This is the fixed foot of a 175 kg palletizing arm. Heights are from the pedestal top, radii from the turning axis. The pedestal has four M16 threads on a 305 mm square. The waist reducer's output sits at 128 mm height, with a 150 mm pilot and nine M12 threads on a 120 mm circle, in three groups 120 degrees apart, with 24 degrees from thread to thread in a group. Its old grease leaves through the base, by a plug that is reached from outside. A cable sleeve needs a 50 mm bore on the axis, and four M5 threads from below on a 66 mm circle. The turntable's underside passes at 183 mm; an 8 mm gauge pin comes down through it at 182 mm radius, to set the waist's zero. A 20 mm stop pin stands at 142 mm radius, pressed 40 mm deep from 160 mm height; in a crash it passes on 27 kN sideways. A cable duct joins behind, on a face 180 mm from the axis, 63 mm up, with a 64 mm opening and four M6 screws, 76 mm apart across and 64 mm apart in height. Normal peaks are about 1.1 kN m tilting and 1,050 N m turning. If the arm overruns onto its shoulder stop, 46 kN at 108 mm from the shoulder's axis, the tilting reaches about 5 kN m. Cables inside must be reachable with the robot bolted down. The boring head ends at 100 mm. 300 are needed a year.

The base has to be stiff and heavy, and its inside is hollow for cables, so it is sand cast in iron with a core. A round drum with a wall of about 14 mm carries the tilting moment straight down to a 356 mm square foot. The foot's underside is relieved by 4 mm, so that only four corner pads are milled and the base cannot rock on its middle.

An 18 mm deck closes the drum and thickens to 26 mm under the reducer, where the nine screws clamp. The 5 kN m of a shoulder crash bend the 18 mm deck with about 120 MPa, half the tensile strength of a 250 MPa grey iron. The 150 mm seat is too large for the boring head; it is circle-milled and gauged to H7. The stop pin has its own boss on the deck, joined to the drum wall, because the crash load arrives there sideways. A 100 x 64 mm hand hole in the drum's side reaches the cable clips. Eight holes drain the deck.

CAD program (build123d, mm):

```python
"""Base."""

import math
from functools import cache
from typing import NamedTuple
from build123d import *

STOCK, DRAFT = 2.5, 1.2  # on castings
EDGE_BREAK = 0.4  # on every cut edge that a hand meets, before painting: the large pieces by a chamfer mill, the small ones by tumbling
PITCH = {3: 0.5, 4: 0.7, 5: 0.8, 6: 1, 8: 1.25, 10: 1.5, 12: 1.75}
CLEARANCE = {3: 3.4, 4: 4.5, 5: 5.5, 6: 6.6, 8: 9, 10: 11, 12: 13.5}
UP = (0, 0, 1)
DOWN = (0, 0, -1)
FAR = (0, 1, 0)
REAR = (1, 0, 0)


def polar(radius, angle, centre=(0, 0)):
    return centre[0] + radius * math.cos(math.radians(angle)), centre[1] + radius * math.sin(math.radians(angle))


def spaced(count, first=0):
    return [first + 360 * k / count for k in range(count)]


def circle_of(pcd, angles, centre=(0, 0)):
    return [polar(pcd / 2, a, centre) for a in angles]


def corners(across, high, centre=(0, 0)):
    return [(centre[0] + i * across / 2, centre[1] + j * high / 2) for i, j in ((1, 1), (-1, 1), (-1, -1), (1, -1))]


def in_space(spot, out, level):
    """A spot (x, y), (x, z) or (y, z) on the face that looks along out."""
    point = list(spot)
    point.insert([abs(c) for c in out].index(1), level)
    return Vector(point)


class Holes(NamedTuple):
    """Like holes in one face. kind: drilled, tapped, tapped through, reamed, bored, milled, faced, groove or lead-in."""
    kind: str
    d: float
    depth: float
    out: tuple  # the way the face looks
    level: float  # the face's coordinate along that axis
    spots: list = [(0, 0)]
    lead: float = 0  # lead-in chamfer
    pitch: float = 0  # of a fine thread
    frame: Location = Location()  # of a slanted face
    wide: float = 0  # of a ring groove, whose d is its middle

    def way(self):
        return (Rot(*self.frame.orientation) * Pos(*self.out)).position

    def mouths(self, lift=0):
        return [(self.frame * Pos(in_space(s, self.out, self.level))).position + self.way() * lift for s in self.spots]

    def places(self, lift=0):
        return [Plane(p, z_dir=self.way()).location for p in self.mouths(lift)]

    def thread(self):
        """Pitch, tap drill and the depth to drill."""
        pitch = self.pitch or PITCH[self.d]
        return pitch, round(self.d - pitch + 0.001, 1) if self.d != 12 or self.pitch else 10.2, self.depth + 3 * pitch


def faced(d, out, level, spots=((0, 0),), stock=STOCK + 1):
    """A round face, cut down to level."""
    return Holes("faced", d, stock, out, level + stock * sum(out), list(spots))


class Reducer(NamedTuple):
    """A two-stage cycloidal reducer: z = 0 is the face that its case seats on, the output looks along +z."""
    name: str
    grams: int
    ratio: float
    flange: float
    pilot: float
    pcd: float
    screw: int
    screws: int
    back: float
    thick: float
    nose: float
    face: float
    output: float
    output_pcd: float
    output_screw: int
    cranks: float  # radius of the crankshafts' circle
    sun: float  # radius of the input gear
    bore: float


RV50 = Reducer("hollow two-stage cycloidal reducer 50C, 32.5 to 1, 490 N m, with main bearings, an O-ring groove in its pilot and a seat for the input's bearing", 13400, 32.5, 222, 182, 204, 10, 8, 10, 24, 51, 55, 150, 120, 12, 48, 29, 62)
CARRIER_ANGLES = [group + step for group in spaced(3, 60) for step in (-24, 0, 24)]  # between the planet gears
GROOVE_DEEP = 1.55
GROOVE_WIDE = 2.7
STOP_D = 20
STOP_SEATED = 40
ZERO_PIN, ZERO_DEEP = 8, 14  # with every axis at 0, a gauge pin passes a pair of reamed holes across waist, shoulder and elbow
TRUNK_CLIP = 23


def clip_eye(d):
    """The middle of a P-clip's loop, from its screw."""
    return Vector(-d / 2 - (7 if d < 25 else 8), 0, d / 2 + 2.3)


def carrier_ring(r):
    return r.output_pcd - CLEARANCE[r.output_screw] - 9 + CLEARANCE[r.output_screw] % 1


def carrier_groove(r, out, level, spot=(0, 0)):
    return Holes("groove", carrier_ring(r), GROOVE_DEEP, out, level, [spot], wide=GROOVE_WIDE)


FOOT, FOOT_THICK, FOOT_CORNER, FOOT_RELIEF, FOOT_PAD, ANCHOR_SQUARE = 356, 26, 22, 4, 70, 305
DRUM_R, DRUM_TOP, DRUM_WALL = 170, 178, 14
DECK_UNDER, DECK_TOP, CARRIER_Z, BOSS_Z = 106, 124, 128, 102
DUCT_X, DUCT_Z, DUCT_WIDE, DUCT_HIGH, DUCT_BORE = 180, 63, 120, 114, 64
WAIST_STOP, WAIST_STOP_Z, SLEEVE_SEAT, J1_CARRIER_TURN = (142, 0), 160, 50, 30
BASE_POST, HANGER_POST, EARTH_POST, BASE_POST_Z = (88, -clip_eye(TRUNK_CLIP).X), (-96, 0), (70, 70), 76  # for the harness clip, the loop's hanger and the earth lead
HATCH, HATCH_SIZE, HATCH_RIM, HATCH_Y = (15, 54), (100, 64), 11, 190  # the hand hole by which the harness is changed on the bolted-down robot
HATCH_SCREWS = corners(HATCH_SIZE[0] + 8, HATCH_SIZE[1] + 8, HATCH)
WAIST_ZERO, SUMP_PORT, SUMP_WAY_Z = (0, 182), (0, 39), 112
DUCT_SCREWS = corners(76, 64, (0, DUCT_Z))
MEMBRANE_D = 78
MEMBRANE = 3
BASE_FEET = faced(104, DOWN, 0, corners(FOOT - FOOT_PAD, FOOT - FOOT_PAD))
BASE_BOSS = faced(156, DOWN, BOSS_Z)
BASE_SLEEVE_TAPS = Holes("tapped", 5, 12, DOWN, BOSS_Z, circle_of(66, spaced(4, 45)))
BASE_EARTH_TAP = Holes("tapped", 5, 12, DOWN, BASE_POST_Z, [EARTH_POST])
BASE_POST_FACE = faced(30, DOWN, BASE_POST_Z, [BASE_POST, HANGER_POST, EARTH_POST])
BASE_CLIP_TAP = Holes("tapped", 6, 12, DOWN, BASE_POST_Z, [BASE_POST, HANGER_POST])
BASE_SEAT = Holes("bored", RV50.output, 3, UP, CARRIER_Z + 3, lead=0.5)
BASE_RING_GROOVE = carrier_groove(RV50, UP, CARRIER_Z)
BASE_BORE = Holes("bored", SLEEVE_SEAT, CARRIER_Z - BOSS_Z, UP, CARRIER_Z)
BASE_BORE_LEAD = Holes("lead-in", SLEEVE_SEAT, 1, DOWN, BOSS_Z, lead=1)
BASE_CARRIER_HOLES = Holes("drilled", CLEARANCE[12], CARRIER_Z - BOSS_Z, UP, CARRIER_Z, circle_of(RV50.output_pcd, [a - J1_CARRIER_TURN for a in CARRIER_ANGLES]))
BASE_DRAINS = Holes("drilled", CLEARANCE[6], DECK_TOP - DECK_UNDER, UP, DECK_TOP, circle_of(230, spaced(8, 22.5)))
BASE_ANCHOR_FACES = Holes("milled", 32, 1.5, UP, FOOT_THICK, corners(ANCHOR_SQUARE, ANCHOR_SQUARE))
BASE_ANCHORS = Holes("milled", 18, FOOT_THICK, UP, FOOT_THICK, BASE_ANCHOR_FACES.spots)  # for M16
BASE_DOWELS = Holes("reamed", 10, FOOT_THICK, UP, FOOT_THICK, [(120, -ANCHOR_SQUARE / 2), (-120, ANCHOR_SQUARE / 2)], lead=EDGE_BREAK)
BASE_DUCT_FACE = faced(190, REAR, DUCT_X, [(0, DUCT_Z)], 6)
BASE_MEMBRANE_SEAT = Holes("milled", MEMBRANE_D + 1, 0.8 * MEMBRANE, REAR, DUCT_X, [(0, DUCT_Z)])  # the duct squeezes it by a fifth
BASE_WINDOW = Holes("milled", DUCT_BORE, 30, REAR, DUCT_X - BASE_MEMBRANE_SEAT.depth, [(0, DUCT_Z)], lead=1)
BASE_DUCT_TAPS = Holes("tapped", 6, 14, REAR, DUCT_X, DUCT_SCREWS)
BASE_STOP_FACE = Holes("milled", 30, DRUM_TOP - WAIST_STOP_Z, UP, DRUM_TOP, [WAIST_STOP])
BASE_STOP_SEAT = Holes("bored", STOP_D, STOP_SEATED, UP, WAIST_STOP_Z, [WAIST_STOP], lead=1)
BASE_STOP_HOLE = Holes("drilled", CLEARANCE[12], WAIST_STOP_Z - DECK_UNDER + 3, UP, WAIST_STOP_Z, [WAIST_STOP])  # it drains the seat
BASE_ZERO_HOLE = Holes("reamed", ZERO_PIN, ZERO_DEEP, UP, DRUM_TOP - 2, [WAIST_ZERO])
BASE_HATCH_FACE = faced(280, FAR, HATCH_Y, [HATCH], 6)
BASE_HATCH_TAPS = Holes("tapped", 4, 10, FAR, HATCH_Y, HATCH_SCREWS)
BASE_SUMP = Holes("milled", 90, 3, UP, CARRIER_Z)
BASE_SUMP_PORT = Holes("drilled", 7.8, CARRIER_Z - SUMP_WAY_Z, UP, CARRIER_Z, [SUMP_PORT])
BASE_PLUG_ROOM = Holes("milled", 28, 30, FAR, HATCH_Y, [(SUMP_PORT[0], SUMP_WAY_Z)])
BASE_PLUG_TAP = Holes("tapped", 14, 14, FAR, HATCH_Y - BASE_PLUG_ROOM.depth, BASE_PLUG_ROOM.spots, pitch=1.5)
BASE_SUMP_WAY = Holes("drilled", 12.5, BASE_PLUG_TAP.level - SUMP_PORT[1] + 6, FAR, BASE_PLUG_TAP.level, BASE_PLUG_ROOM.spots)


def machine(*features):
    """Cuts holes, bores and faces into the part that is being built."""
    cutters = []
    for holes in features:
        r = holes.d / 2
        profile = [(0, 0), *([(r + holes.lead, 0), (r, -holes.lead)] if holes.lead else [(r, 0)]), (r, -holes.depth)]
        if holes.kind == "tapped":
            _, core, drilled = holes.thread()
            profile += [(core / 2, -holes.depth), (core / 2, -drilled)]
        profile = corners(holes.wide, holes.depth, (r, -holes.depth / 2)) if holes.kind == "groove" else list(dict.fromkeys([*profile, (0, profile[-1][1])]))
        cutter = Solid.revolve(Face(Wire.make_polygon([(x, 0, z) for x, z in profile])), 360, Axis.Z)
        cutters += [cutter.moved(place) for place in holes.places()]
    add(cutters, mode=Mode.SUBTRACT)


def drafted(sketch, out, start, end, edge=0, draft=DRAFT, mode=Mode.ADD):
    """Draws a sketch along an axis from start to end; it narrows by the draft, and its far edge is rounded."""
    plane = {0: Plane.YZ.offset(start), 1: Plane.XZ.offset(-start), 2: Plane.XY.offset(start)}[[abs(c) for c in out].index(1)]
    solids, way = [], (0, 0, abs(end - start))
    for face in sketch.faces():
        face = face if face.normal_at().Z > 0 else -face
        solid = Solid.extrude_taper(face, way, draft) if draft else Solid.extrude(face, way)
        if edge:
            solid = solid.fillet(edge, max(solid.faces(), key=lambda f: abs(f.center().Z)).edges())
        solids.append(plane * (solid if solid.center().Z * sum(plane.z_dir) * (end - start) > 0 else solid.mirror(Plane.XY)))
    if mode != Mode.PRIVATE:
        add(solids, mode=mode)
    return solids[0]


def blend(radius, *points):
    """Fillets the edge that runs nearest to each point."""
    fillet([min(edges(), key=lambda edge: edge.distance_to(point)) for point in points], radius)


def rounded(points, radius):
    """A polygon with rounded corners; radius is one number, or one for each corner."""
    with BuildSketch(mode=Mode.PRIVATE) as sketch:
        with BuildLine():
            Polyline(*points, close=True)
        make_face()
        for point, r in zip(points, radius if isinstance(radius, tuple) else [radius] * len(points)):
            if r:
                fillet(sketch.vertices().sort_by_distance((*point, 0))[0], r)
    return sketch.sketch_local


def pad(wide, high, radius, centre=(0, 0)):
    return rounded(corners(wide, high, centre), radius)


def discs(radius, *centres):
    with BuildSketch(mode=Mode.PRIVATE) as sketch:
        with Locations(*(centres or [(0, 0)])):
            Circle(radius)
    return sketch.sketch_local


@cache
def base_pattern():
    slope = math.tan(math.radians(1.5))
    top_r = DRUM_R - slope * (DRUM_TOP - FOOT_THICK)
    with BuildPart() as base:
        drafted(pad(FOOT, FOOT, FOOT_CORNER), UP, FOOT_RELIEF, FOOT_THICK, 2.5)
        for centre in BASE_FEET.spots:
            drafted(pad(FOOT_PAD, FOOT_PAD, FOOT_CORNER, centre), UP, FOOT_RELIEF, -STOCK, draft=3)
        with BuildSketch(Plane.XZ):  # the drum, with its flare at the foot
            with BuildLine():
                Polyline((DRUM_R + 3, FOOT_THICK), (DRUM_R + 3, FOOT_THICK - 4), (0, FOOT_THICK - 4), (0, DRUM_TOP), (top_r - 1.5, DRUM_TOP), (top_r, DRUM_TOP - 1.5), (DRUM_R - 0.1, FOOT_THICK + 3))
                RadiusArc((DRUM_R - 0.1, FOOT_THICK + 3), (DRUM_R + 3, FOOT_THICK), -3.3)
            make_face()
        revolve(axis=Axis.Z)
        drafted(pad(60, DUCT_WIDE + 10, 5, (DUCT_X + 5 - 30, 0)), UP, FOOT_RELIEF, DUCT_Z + DUCT_HIGH / 2 + 2, 3)  # the duct's pad
        fillet(edges(Select.NEW), 2)
        drafted(pad(HATCH_SIZE[0] + 2 * HATCH_RIM + 10, 60, 4, (HATCH[0], HATCH_Y + 5 - 30)), UP, FOOT_RELIEF, SUMP_WAY_Z + 22, 3)  # the hand hole's pad
        drafted(pad(30, 40, 4, (WAIST_ZERO[0], HATCH_Y + 4 - 20)), UP, FOOT_THICK, BASE_ZERO_HOLE.level, draft=1)
        drafted(discs(top_r - DRUM_WALL), UP, DRUM_TOP, DECK_TOP, 5, 2, Mode.SUBTRACT)
        drafted(discs(RV50.output / 2 + 10), UP, DECK_TOP, BASE_SEAT.level, draft=20)
        blend(4, (RV50.output / 2 + 10, 0, DECK_TOP))
        drafted(pad(46, 60, 12, (WAIST_STOP[0] - 4, 0)), UP, DECK_TOP, WAIST_STOP_Z + STOCK, 2)  # the boss of the waist's stop
        fillet(edges(Select.NEW), 2)
    return base.part


@cache
def base_core():
    with BuildPart() as core:
        drafted(discs(DRUM_R - DRUM_WALL), UP, FOOT_RELIEF, DECK_UNDER, 6, 1.5)
        drafted(discs(76), UP, DECK_UNDER, BOSS_Z - STOCK, draft=20, mode=Mode.SUBTRACT)
        blend(4, (76, 0, DECK_UNDER))
        drafted(pad(36, 110, 0, (SUMP_PORT[0], 115)), UP, DECK_UNDER + 1, BOSS_Z - STOCK + 0.5, draft=30, mode=Mode.SUBTRACT)  # a rib round the grease's way
        drafted(discs(12, *BASE_POST_FACE.spots), UP, DECK_UNDER, BASE_POST_Z - STOCK, draft=3, mode=Mode.SUBTRACT)
        drafted(discs(SLEEVE_SEAT / 2 - STOCK), UP, BOSS_Z - 10, BASE_SEAT.level + 20)
        drafted(pad(*HATCH_SIZE, 16, HATCH), FAR, 120, HATCH_Y + 10, draft=0)
    return core.part


with BuildPart() as base:
    add(base_pattern())
    add(base_core(), mode=Mode.SUBTRACT)
    machine(BASE_FEET, BASE_BOSS, BASE_SLEEVE_TAPS, BASE_EARTH_TAP, BASE_POST_FACE, BASE_CLIP_TAP, BASE_SEAT, BASE_BORE, BASE_BORE_LEAD, BASE_CARRIER_HOLES)
    machine(BASE_DRAINS, BASE_ANCHOR_FACES, BASE_ANCHORS, BASE_DOWELS, BASE_DUCT_FACE, BASE_MEMBRANE_SEAT, BASE_WINDOW, BASE_DUCT_TAPS)
    machine(BASE_STOP_FACE, BASE_STOP_SEAT, BASE_STOP_HOLE, BASE_ZERO_HOLE, BASE_HATCH_FACE, BASE_HATCH_TAPS)
    machine(BASE_RING_GROOVE, BASE_SUMP, BASE_SUMP_PORT, BASE_PLUG_ROOM, BASE_PLUG_TAP, BASE_SUMP_WAY)

result = base.part
```
